Design the knife-side lever of one-hand fishing pliers, measured from the pivot, with y forward and the joint face at z = 0. On that face it bears on the mating lever's ground disc, 15.6 mm across; a 6 mm rivet tail holds it, flush with its outer face 4.25 mm up, and the mate's joint plate, 11 mm in radius, swings 25° beside it until a step with a 1.2 mm root radius at 8 mm radius must be stopped. Its edge meets a flat anvil 12 to 21 mm ahead, which reaches up to z = 2.8, after the tips have touched at y = 82.5, 8.7 mm below the joint face; a mating nub, 3 mm wide and 1.5 mm high, enters it at y = 26.5. A 5 mm coil spring presses on it with 12 N at x = 5.8, y = −17.7, and a plastic grip surrounds its rear, centred near x = 23 at y = −95, where the hand squeezes with 300 N. We need 60,000 a year, for use in salt water.

The squeeze puts 300 × 95 / 12.6 = 2,260 N on the knife's near end and 23 N·m on the neck at the spring. A curved, bent lever at this volume suits drop forging. 42CrMo4 is tempered to about 32 HRC for toughness, then induction hardened to 56 HRC on jaw, joint and neck. It rusts in salt water, so the lever is phosphated, and the riveted pair is sprayed with PTFE in a resin binder and stoved before it gets its grips; the joint is oiled. Use wears the coat off the edge and the teeth, which need a rinse in fresh water and oil afterwards.

The knife has bevels of 35° and 45°. Its edge stands back 0.2°, leaving 0.04 to 0.07 mm when the tips touch. The under bevel starts at y = 12.6, clear of the jaw's root.

The joint is milled to half thickness, with a ground seat 16.6 mm across. The opening shoulder starts at 9.3 mm radius, which clears the mate's corner radius. The neck is 8.5 mm wide; the 5.3 mm spring pocket leaves 2.7 mm of steel behind its point. A 1.9 mm deep notch clears the nub by 0.4 mm.

Behind the neck a slim, curved tang carries an ear with a 2.5 mm hole, which pins it while the grip is moulded on.

The part in FreeCAD (millimetres):

```python
"""Upper lever."""

import FreeCAD as App
import Part
from FreeCAD import Vector
from math import acos, cos, degrees, radians, sin, sqrt, tan

OPENING = 25
HALF_THICK = 4.25
HALF_WIDE = 10
JOINT_R, JOINT_GAP = 11, 0.3
STOP_R, SHOULDER_R = 8, 9.3  # opening stop: a radial step in the lower plate meets a shoulder under the upper one
ROOT_GAP = 0.5  # between the jaws under the upper plate when they are shut
GRIND_STOCK = 0.1  # depth of the ground seat in the upper plate
NECK_X = 1.5
NECK_FLARE = [(HALF_WIDE, -18), (13, -32)]
INSIDE_CORNER = 1.2  # the end mill's radius at the neck
FACED = (-40, 50)  # the underside is milled flat between these y
NOSE = [(0, -11.2, 3.5, -5.3, 5.3, 1.5), (10, -11.2, 3.5, -5.3, 5.3, 1.8), (20, -11.1, 3.5, -5.1, 5.1, 2.4),
        (30, -10.2, 3.3, -4.7, 4.9, 2.9), (40, -8.7, 2.4, -4.1, 4.8, 3.2), (50, -7.2, 1.8, -3.6, 4.6, 3.3),
        (58, -6, 1.7, -3.3, 4.3, 3.4), (66, -5, 1.6, -3.7, 3.2, 3.4), (72, -4.2, 1.5, -5.1, 0.9, 3),
        (78, -3.4, 1.4, -7.9, -3.3, 2.4), (82.5, -2.4, 1.3, -10.2, -7.2, 1.8)]
NOSE_INNER_ROUND = 1.2  # milled away with the gripping face
NECK = [(0, -0.5, 11.2, 5.2, 0.6), (-9, 0.2, 11, 5.2, 0.9), (-18, 0.5, 10.6, 5, 1.5), (-26, 0.8, 10.3, 4.4, 1.8)]
TANG = [(-32, 2.4, 11.2, 4.1, 2), (-38, 5.7, 13.2, 4, 2), (-47, 8.7, 16, 3.9, 1.6), (-58, 12, 19.2, 3.8, 1.4),
        (-70, 15.6, 22.4, 3.8, 1.2), (-84, 18, 24, 3.8, 1.2), (-98, 18.2, 23.8, 3.8, 1.2), (-112, 17.2, 23.2, 3.8, 1.2),
        (-124, 16.5, 24, 3.8, 1.2), (-132.5, 19.5, 24.5, 2.9, 1.2)]
BOSS_R, BOSS_HALF, BOSS_EDGE = 12.5, 5.4, 1.5  # stock for the joint
LAP_ANGLE, LAP_WIDE, LAP_STOCK, LAP_SLOPE, LAP_ROUND = 30, 15, 1.1, 65, 3  # forged hollow for the recess
EAR_AT, EAR_LONG, EAR_R, EAR_HALF, EAR_HOLE = (25.5, -104), 9, 3, 1.5, 2.5  # pins the tang in the mould and keys the grip's soft inlay
FORGE_DRAFT = 7
FACE_RELIEF = 0.1  # the face stands back, so that the nose shuts from its tip rearward
CRIMP_Y = 26.5
CRIMP_NOTCH = (CRIMP_Y, 2.4, 1.9)
SLEEVE_NOTCHES = [(33.2, 1.6, 0.6), (37.9, 1.6, 1.2)]
OVAL_Y, OVAL_PITCH = 43.5, 1.25
OVAL_NOTCHES = [(OVAL_Y + OVAL_PITCH * k, 0.8, deep) for k, deep in enumerate((0.9, 1.4, 1.5, 1.4, 0.9), -2)]
RIDGE_START, RIDGE_PITCH, RIDGE_COUNT, RIDGE_DEEP = 48.5, 0.7, 48, 0.3  # fine teeth with crests of 0.1
CUTTER_END = 21.3
EDGE_Z = 2.4
TOP_BEVEL = 35
UNDER_BEVEL = 45  # on the knife only
KNIFE_HEEL = 12.6  # the under bevel starts here, clear of the jaw's root
EDGE_LAG = 0.2  # degrees: the tips meet first, and the knife lands when the nose has sprung 0.3
TAIL_D = 6
SINK_D = 8
SPRING_Y = -16
SPRING_D = 5
SPRING_FITTED = 19
POCKET_D, POCKET_LONG = 5.3, 6
NOSE_END = NOSE[-1][0]
STOP_ANGLE = degrees(acos(HALF_WIDE / JOINT_R))  # the step lies where the plate's arc would meet its flank
SHOULDER_ANGLE = 180 - STOP_ANGLE - OPENING
KNIFE_BEVELS = [(JOINT_R, TOP_BEVEL), (KNIFE_HEEL, -UNDER_BEVEL)]  # y where each starts, angle
POCKET_POINT = POCKET_D / 2 / tan(radians(59))
UP = Vector(0, 0, 1)


def polar(radius, angle):
    return radius * cos(radians(angle)), radius * sin(radians(angle))


def face_x(y):
    """The gripping face: set back along the notches, and rising to x = 0 at the tip."""
    return -FACE_RELIEF * min(1, (NOSE_END - y) / (NOSE_END - RIDGE_START))


def across(y, points):
    """Points of a cross-section, given by x and z."""
    return [Vector(x, y, z) for x, z in points]


def on_top(points):
    return [Vector(x, y, HALF_THICK) for x, y in points]


def polygon(points):
    return Part.Wire([Part.makeLine(a, b) for a, b in zip(points, points[1:] + points[:1])])


def bezier(poles):
    curve = Part.BezierCurve()
    curve.setPoles(poles)
    return curve.toShape()


def prism(points, top, depth):
    """A polygon in plan, extruded down from that height."""
    return Part.Face(polygon([Vector(x, y, top) for x, y in points])).extrude(Vector(0, 0, -depth))


def forging():
    """A lever as it leaves the dies, with the jaw on -x."""
    draft = tan(radians(FORGE_DRAFT))

    nose = []
    for y, back, inner, bottom, top, depth in NOSE:
        flat, bulge = inner - NOSE_INNER_ROUND, inner + NOSE_INNER_ROUND / 3
        spine = across(
            y, [(back + depth, top), (back - depth / 3, top), (back - depth / 3, bottom), (back + depth, bottom)]
        )
        front = across(y, [(flat, bottom), (bulge, bottom), (bulge, top), (flat, top)])
        nose.append(
            Part.Wire(
                [bezier(spine), Part.makeLine(spine[-1], front[0]), bezier(front), Part.makeLine(front[-1], spine[0])]
            )
        )

    tang = []
    for y, inner, outer, half, bevel in NECK + TANG:
        lean = (half - bevel) * draft
        inset = lean + 0.8 * bevel
        upper = [(outer - lean, half - bevel), (outer - inset, half), (inner + inset, half), (inner + lean, half - bevel)]
        points = [(outer, 0), *upper, (inner, 0), *[(x, -z) for x, z in reversed(upper)]]
        tang.append(polygon(across(y, points)))

    rim = BOSS_R - BOSS_HALF * draft
    profile = across(0, [(0, -BOSS_HALF), (rim, -BOSS_HALF), (BOSS_R, 0), (rim, BOSS_HALF), (0, BOSS_HALF)])
    boss = Part.Face(polygon(profile)).revolve(Vector(), UP, 360)
    boss = boss.makeFillet(
        BOSS_EDGE, [edge for face in boss.Faces if isinstance(face.Surface, Part.Plane) for edge in face.Edges]
    )

    low = -(BOSS_HALF + 1)
    narrow = LAP_WIDE / 2 - (-LAP_STOCK - low) / tan(radians(LAP_SLOPE))
    profile = [(-LAP_WIDE / 2, low), (LAP_WIDE / 2, low), (narrow, -LAP_STOCK), (-narrow, -LAP_STOCK)]
    lap = Part.Face(polygon([Vector(-2 * BOSS_R, y, z) for y, z in profile])).extrude(Vector(4 * BOSS_R, 0, 0))
    lap = lap.makeFillet(
        LAP_ROUND,
        [edge for edge in lap.Edges if edge.Length > LAP_WIDE and edge.CenterOfMass.z > -LAP_STOCK - 0.01],
    )
    lap.rotate(Vector(), UP, LAP_ANGLE)

    ear_x, ear_y = EAR_AT
    crest = EAR_R - EAR_HALF * draft
    side = [(-crest, -EAR_HALF), (-EAR_R, 0), (-crest, EAR_HALF)]
    section = side + [(-y, z) for y, z in reversed(side)]
    half_section = [(0, -EAR_HALF), *side, (0, EAR_HALF)]
    ear = Part.Face(polygon([Vector(ear_x, ear_y + y, z) for y, z in section])).extrude(
        Vector(2 * EAR_R - EAR_LONG, 0, 0)
    )
    ear_end = Part.Face(polygon([Vector(ear_x, ear_y + y, z) for y, z in half_section])).revolve(
        Vector(ear_x, ear_y, 0), UP, 180
    )
    ear = ear.fuse(ear_end).removeSplitter()

    nose = Part.makeLoft(nose, True, False, False, 8)
    tang = Part.makeLoft(tang, True, False, False, 8)
    return nose.fuse(tang).fuse(boss).cut(lap).fuse(ear)


def sector(start, end):
    """What lies between two angles about the pivot."""
    return [(0, 0), polar(2 * JOINT_R, start), polar(2 * JOINT_R, end)]


def outline():
    """The lever from above: joint plate, neck, and the jaw with its cutter, crimp notch, sleeve notches, toothed oval and serrated nose."""
    root_y = -sqrt(JOINT_R**2 - NECK_X**2)
    handle = on_top([polar(JOINT_R, STOP_ANGLE), *NECK_FLARE, (40, -140), (NECK_X, -140), (NECK_X, root_y)])
    jaw = on_top(
        [
            polar(JOINT_R, 180 + STOP_ANGLE),
            (-HALF_WIDE, 100),
            *[(face_x(y), y) for y in (100, RIDGE_START, CUTTER_END)],
            (0, CUTTER_END),
            (0, KNIFE_HEEL),
            (-FACE_RELIEF, KNIFE_HEEL),
            (-FACE_RELIEF, JOINT_R),
            (0, JOINT_R),
        ]
    )
    front, rear = on_top([polar(JOINT_R, 45), polar(JOINT_R, -120)])
    border = Part.Wire(
        [
            Part.Arc(jaw[-1], front, handle[0]).toShape(),
            *Part.makePolygon(handle).Edges,
            Part.Arc(handle[-1], rear, jaw[0]).toShape(),
            *Part.makePolygon(jaw).Edges,
        ]
    )
    plan = Part.Face(border).extrude(Vector(0, 0, -20))
    corner = Vector(NECK_X, root_y, HALF_THICK - 10)
    plan = plan.makeFillet(INSIDE_CORNER, [edge for edge in plan.Edges if edge.CenterOfMass.isEqual(corner, 0.01)])

    for y, radius, deep in SLEEVE_NOTCHES + OVAL_NOTCHES + [CRIMP_NOTCH]:
        x, mouth = radius - deep, 3 * radius - deep
        sides = on_top([(x, y - radius), (mouth, y - radius), (mouth, y + radius), (x, y + radius)])
        arc = Part.Arc(sides[-1], Vector(-deep, y, HALF_THICK), sides[0])
        notch = Part.Wire([arc.toShape(), *Part.makePolygon(sides).Edges])
        plan = plan.cut(Part.Face(notch).extrude(Vector(0, 0, -20)))

    grooves = []
    for k in range(RIDGE_COUNT):
        y = RIDGE_START + k * RIDGE_PITCH
        x = face_x(y)
        diamond = [(x + RIDGE_DEEP, y), (x, y + RIDGE_DEEP), (x - RIDGE_DEEP, y), (x, y - RIDGE_DEEP)]
        grooves.append(prism(diamond, HALF_THICK, 20))
    return plan.cut(grooves)


def recess():
    """Recess for the other lever's plate, open beside the neck; the stop shoulder is kept."""
    low = -GRIND_STOCK - 5
    plate = Part.makeCylinder(JOINT_R + JOINT_GAP, 5, Vector(0, 0, low))
    plate = plate.cut(prism(sector(90, SHOULDER_ANGLE), -GRIND_STOCK, 5))
    return plate.multiFuse(
        [
            Part.makeCylinder(SHOULDER_R, 5, Vector(0, 0, low)),
            prism(sector(SHOULDER_ANGLE, 180), -GRIND_STOCK, 5),
            Part.makeBox(HALF_WIDE, 2 * JOINT_R, 5, Vector(NECK_X - HALF_WIDE, -2 * JOINT_R, low)),
            Part.makeBox(2 * ROOT_GAP, 2 * KNIFE_HEEL, 5, Vector(-ROOT_GAP, -KNIFE_HEEL, low)),
        ]
    ).removeSplitter()


def lever():
    """A machined lever without its cutter, rivet hole and spring pocket, with the jaw on -x."""
    # Top face, joint plate, flanks and gripping face
    part = forging().common(outline())
    # Underside
    part = part.cut(Part.makeBox(40, FACED[1] - FACED[0], 5, Vector(-20, FACED[0], -HALF_THICK - 5)))
    part = part.cut(recess())
    return part.cut(Part.makeCylinder(EAR_HOLE / 2, 20, Vector(*EAR_AT, -10)))


def bevel(start, z, angle, lag=0):
    """What is ground away above (angle > 0) or below an edge at that height, which stands back by lag degrees about the pivot."""
    slope, (run, rise) = tan(radians(lag)), polar(HALF_WIDE, angle)
    x = -CUTTER_END * slope
    profile = across(CUTTER_END, [(x, z), (x - run, z + rise), (x + 1, z + rise), (x + 1, z)])
    length = CUTTER_END - start
    return Part.Face(polygon(profile)).extrude(Vector(length * slope, -length, 0))


def spring_pocket():
    shoulder = SPRING_FITTED / 2 - POCKET_POINT * (1 - SPRING_D / POCKET_D)
    along = Vector(1, 0, 0)
    bore = Part.makeCylinder(POCKET_D / 2, POCKET_LONG, Vector(shoulder - POCKET_LONG, SPRING_Y, 0), along)
    point = Part.makeCone(POCKET_D / 2, 0, POCKET_POINT, Vector(shoulder, SPRING_Y, 0), along)
    pocket = bore.fuse(point)
    pocket.rotate(Vector(), UP, -OPENING / 2)
    return pocket


upper = lever()
for start, angle in KNIFE_BEVELS:
    upper = upper.cut(bevel(start, EDGE_Z, angle, EDGE_LAG))
upper = upper.cut(spring_pocket())
upper = upper.cut(Part.makeCylinder(STOP_R + JOINT_GAP, GRIND_STOCK, Vector(0, 0, -GRIND_STOCK)))
rivet = Part.makeCylinder(TAIL_D / 2, 20, Vector(0, 0, HALF_THICK), -UP)
sink = Part.makeCone(SINK_D / 2, 0, SINK_D / 2, Vector(0, 0, HALF_THICK), -UP)
upper = upper.cut(rivet.fuse(sink))

result = upper.removeSplitter()
Part.show(result)
```
